An air cylinder slides one leg of a gripper in and out. This part holds the cylinder under the gripper's beam.

Requirements, in mm from the cylinder's front shoulder:
- The cylinder lies parallel to the beam, its axis 63.2 below the beam's flat underside. It has an M22 × 1.5 nose and a nut 32 across flats.
- The beam has two holes for M6, 30 behind the shoulder and 24 to either side of the axis.
- The cylinder pushes with 295 N and pulls with 247 N, at every stroke.
- It must come off the beam together with the cylinder.
- Rinsed daily. The gripper needs two, so 200 a year.

A plain angle is enough: a foot against the beam, and a plate square to it that the cylinder's nose passes through. I cut it from 304 sheet and bend it once.

The thickness follows from the push. It acts 63 mm below the beam, so the bend sees 295 × 63 = 18.6 N·m. A strip 68 mm wide and 4.76 thick has a section of 257 mm³, which makes 72 MPa. That leaves room for a load that reverses with every stroke.

The nose goes through a 22.5 mm hole, and its nut clamps the plate against the shoulder. The plate runs on 22 mm below the axis, so the nut bears on metal all round.

The foot points back over the cylinder and ends 12 mm past its two 6.6 mm holes. With the screws undone and the rod freed, bracket and cylinder drop away as one.

CAD program (FreeCAD, mm):

```python
"""Leg bracket. The beam's underside is y = 0 and +Y points down; the cylinder's shoulder bears on z = 0, and its barrel lies toward +Z.
BEAM_TOP, BEAM_UNDER and LEG_CYLINDER_Z are heights from the robot's tool flange, above the beam."""

import math
import FreeCAD as App
import Part
from FreeCAD import Vector

X, Y, Z = Vector(1, 0, 0), Vector(0, 1, 0), Vector(0, 0, 1)
CLEARANCE = {3: 3.4, 4: 4.5, 5: 5.5, 6: 6.6, 8: 9, 10: 11, 12: 13.5, 16: 17.5, 20: 22}  # ISO 273 medium

THICK = 4.76
ADAPTER_T = 14
BEAM_TOP = -ADAPTER_T
BEAM_UNDER = BEAM_TOP - THICK
LEG_CYLINDER_Z = -82
BRACKET_SEAT = 30


def end_view(y, z):
    """A point of the profile, in the plane of the bracket's end."""
    return Vector(-34, y, z)


reach = BEAM_UNDER - LEG_CYLINDER_Z
top = BRACKET_SEAT + 12
end = reach + 22

# the bend's inner radius is the sheet's thickness
bend_y, bend_z = 2 * THICK, THICK
diagonal = math.sqrt(0.5)
outer_mid = end_view(bend_y - 2 * THICK * diagonal, bend_z - 2 * THICK * diagonal)
inner_mid = end_view(bend_y - THICK * diagonal, bend_z - THICK * diagonal)

profile = Part.Wire([
    Part.LineSegment(end_view(0, top), end_view(0, bend_z)).toShape(),
    Part.Arc(end_view(0, bend_z), outer_mid, end_view(bend_y, -THICK)).toShape(),
    Part.LineSegment(end_view(bend_y, -THICK), end_view(end, -THICK)).toShape(),
    Part.LineSegment(end_view(end, -THICK), end_view(end, 0)).toShape(),
    Part.LineSegment(end_view(end, 0), end_view(bend_y, 0)).toShape(),
    Part.Arc(end_view(bend_y, 0), inner_mid, end_view(THICK, bend_z)).toShape(),
    Part.LineSegment(end_view(THICK, bend_z), end_view(THICK, top)).toShape(),
    Part.LineSegment(end_view(THICK, top), end_view(0, top)).toShape(),
])
bracket = Part.Face(profile).extrude(X * 68)

holes = [Part.makeCylinder(22.5 / 2, THICK + 2, Vector(0, reach, -THICK - 1), Z)]
holes += [Part.makeCylinder(CLEARANCE[6] / 2, THICK + 2, Vector(x, -1, BRACKET_SEAT), Y) for x in (-24, 24)]

result = bracket.cut(holes)
Part.show(result)
```
